- Carries the power electronics above a rover's battery and lifts out with them, so that the battery can follow.
- Datum: the battery's middle; x along the rover.
- Two supports, one each side, offer level flanges from x = ±102 to ±152, 320 mm long, with M4 threads at (±109, ±90).
- Going in and out, it passes between frame tubes 235 mm apart in x.
- The battery's top lies 15 mm below the upper side of the finished bridge. Its sockets begin at y = 174.
- Units to carry, in mm: fuse holder 50 x 30, bus block 120 x 30, contactor 98 x 45, resistor 50 x 20, inertial unit 40 x 40, safety relay 162 x 45, three converters 66 x 60. Each has an M4 hole 7 mm beyond both ends of its longer side.
- Together they weigh 1.9 kg. Driving shakes them.
- Dry; 30 a year.

Getting out between tubes 235 mm apart limits the width. I take 228 mm, which leaves 3.5 mm at each side and still covers the support screws at ±109. The length is 320 mm, like the supports, and stops short of the battery's sockets.

The load is under 20 N on a span of about 200 mm, so a flat plate of 3 mm 5052 is stiff enough without any bends. It is simply cut by laser.

All nine units lie with their long sides across the plate, in rows. The safety relay, 190 mm over its ears, fills a row by itself near the middle. Bus block, contactor and fuse holder lie together at one end, and the converters at the other.

Eighteen 5.4 mm holes take M4 clinch nuts from below, so each unit comes off from above with a key alone. Nuts and screw ends stand only 3 mm under the plate, and 9 mm of air remain to the battery. Four 4.5 mm holes take the screws into the supports.

The contactor's outer nut decides where the contactor sits. With the contactor at x = 42, this nut, 7.9 mm wide, would stand at x = 98 and reach 101.95, and the flange begins at 102. The plate can shift 0.25 mm on its screws, so the nut could land on the flange and hold the plate up. I therefore put the contactor at x = 40. That leaves 2 mm to the flange, and 3 mm between the contactor's ear and the fuse holder's.

The model, in CadQuery:

```python
"""Power bridge. Lies on the legs and carries the power parts; it lifts out between the frame's cross tubes, and then the battery does. Its top face is z = 0."""

import cadquery as cq

CLEAR = {3: 3.4, 4: 4.5, 5: 5.5, 6: 6.6, 8: 9}
CLINCH = {4: (5.4, 7.9, 2), 5: (6.4, 8.7, 2), 6: (8.7, 11, 4)}  # hole, body, height
PLATE = 3
BRIDGE_SIZE = (228, 320)
BRIDGE_SCREW_AT = (109, 90)
EAR = 14
POWER_UNITS = {
    "Fuse holder": ((50, 30, 30), (-65, 130), 2),
    "Bus block": ((120, 30, 25), (0, 70), 7),
    "Contactor": ((98, 45, 60), (40, 125), 6),  # its outer nut stays 2 clear of the support's flange
    "Precharge resistor": ((50, 20, 16), (-50, -78), 1),
    "Inertial unit": ((40, 40, 20), (-50, -42), 1),
    "Safety relay": ((162, 45, 45), (0, 10), 10),
    "Aux converter": ((66, 60, 30), (50, -55), 2),
    "Computer converter": ((66, 60, 30), (50, -122), 4),
    "Radar converter": ((66, 60, 30), (-50, -122), 2),
}
SIDES = (-1, 1)


def ears_of(units):
    return [(x + s * (size[0] + EAR) / 2, y) for size, (x, y), _ in units.values() for s in SIDES]


bridge = (
    cq.Workplane("XY")
    .rect(*BRIDGE_SIZE)
    .extrude(-PLATE)
    .edges("|Z")
    .fillet(5)
    .pushPoints([(i * BRIDGE_SCREW_AT[0], j * BRIDGE_SCREW_AT[1]) for i in SIDES for j in SIDES])
    .hole(CLEAR[4])
    .pushPoints(ears_of(POWER_UNITS))
    .hole(CLINCH[4][0])
)

result = bridge
```
